Job: hold a pillow block at the right height above a steel frame. The shaft's centre must be 190 mm above the frame's top face, and the block's own centre height is 49.2 mm. Two of your parts stand under each block, one at each M14 bolt. The bolts are 137 mm apart and pass right through to the frame.

The block's foot is 184 mm long and 54 mm wide, centred on the bolts. Nothing should stick out from under it.

Worst loads on one part are 3.7 kN downward under the end blocks, and 2.3 kN sideways at the top under the middle block, where a drive chain pulls. The bolt clamps both ends. The hall is damp. A machine takes 20, so we need 400 a year.

The height is settled by subtraction: 190 − 49.2 = 140.8 mm. The part is a thick sleeve, turned and drilled from S235 bar, because facing gives two square ends and an exact length.

Its bore is 15.5 mm for the M14 bolt. The outside is 44 mm, nearly as wide as the foot allows: 22 mm around the bolt, where the foot ends after 23.5 mm. Wide ends resist tilting under the sideways pull.

With both ends clamped, 2.3 kN bends the sleeve with 2,300 × 70.4 = 162 N m. Its section modulus is 8,230 mm³, so the stress is 20 MPa. The outer edges have 1 mm chamfers. Paint protects it.

CAD program (CadQuery, mm):

```python
"""Riser."""

import cadquery as cq

CLEAR = {4: 4.5, 5: 5.5, 6: 6.6, 8: 9, 10: 11, 12: 13.5, 14: 15.5, 16: 17.5}
LEAD_IN = 1  # chamfer of turned ends
TOP_TUBE = (90, 160, 5)
DECK_Z = 2570
TOP_Z = DECK_Z + TOP_TUBE[1]
SHAFT_Z = 2920
UCP208 = dict(bore=40, h=49.2, foot=(184, 54, 18), bolts=137, slot=(21, 17), body=35, rim=51.8, ring=(-19, 30.2), grub=8)
PILLOW_Z = SHAFT_Z - UCP208["h"]
RISER_D = 44
d = RISER_D
bore = CLEAR[14]
length = PILLOW_Z - TOP_Z
lead = LEAD_IN

result = (
    cq.Workplane("XY")
    .circle(d / 2)
    .extrude(length)
    .edges("%CIRCLE")
    .chamfer(lead)
    .faces(">Z")
    .workplane()
    .hole(bore)
)
```
